- Two identical discs shut in a soft PTFE seal, one on each side, in the rear of a vacuum cell. They keep it from creeping away and keep three live wires apart.
- Datum: disc axis and the face toward the seal.
- Bore round the disc: 11.5 mm. The front disc rests on a shoulder that is open to 9.8; the rear one is pushed by a ring, 11 outside and 8 inside.
- Wires: 1.59 mm, at 120° on a 4.8 mm circle, at up to 5 V.
- Room along the axis: 3 mm for each disc.
- Load: 1300 N all the time, 1710 N during fitting.
- The front disc faces vacuum, so no air may stay trapped at its rim.
- 0 to 40 °C; 8,000 a year.

A disc that insulates, stays clean in vacuum and does not creep under 1710 N points to alumina. Dry pressed and fired, it needs no machining, provided every feature lies along the pressing direction.

Firing scatters by about 1%, or 0.11 mm on the diameter. At 11.35 the disc still enters the 11.5 bore, and the gap of 0.075 all round is small for PTFE to creep into. Holes of 1.75 leave a similar gap round the wires. The face toward the seal is plain.

In the other face three notches, 1 wide and 0.4 deep, run from inside the 9.8 opening out through the rim, so air behind the shoulder can escape. They lie midway between the wire holes. That face has a 0.2 chamfer round its rim.

The part in CadQuery (millimetres):

```python
"""Insulator. Its plain face, the datum, lies at z = 3 and backs the PTFE seal; notches in the other, at z = 0, vent its rim past the shoulder."""

import cadquery as cq

BORE_D = 9.8
EDGE = 0.2
INSULATOR_D, INSULATOR_T, INSULATOR_HOLE, VENT_W, VENT_L, VENT_H = 11.35, 3, 1.75, 1, 2, 0.4
WIRE_CIRCLE_R = 2.4

wire_holes = (
    cq.Workplane("XY")
    .polarArray(WIRE_CIRCLE_R, 90, 360, 3)
    .circle(INSULATOR_HOLE / 2)
    .extrude(INSULATOR_T)
)

vents = (
    cq.Workplane("XY")
    .polarArray(BORE_D / 2, 30, 360, 3)
    .rect(VENT_L, VENT_W)
    .extrude(VENT_H)
)

insulator = (
    cq.Workplane("XY")
    .circle(INSULATOR_D / 2)
    .extrude(INSULATOR_T)
    .faces("<Z")
    .edges()
    .chamfer(EDGE)
    .cut(wire_holes)
    .cut(vents)
)

result = insulator
```
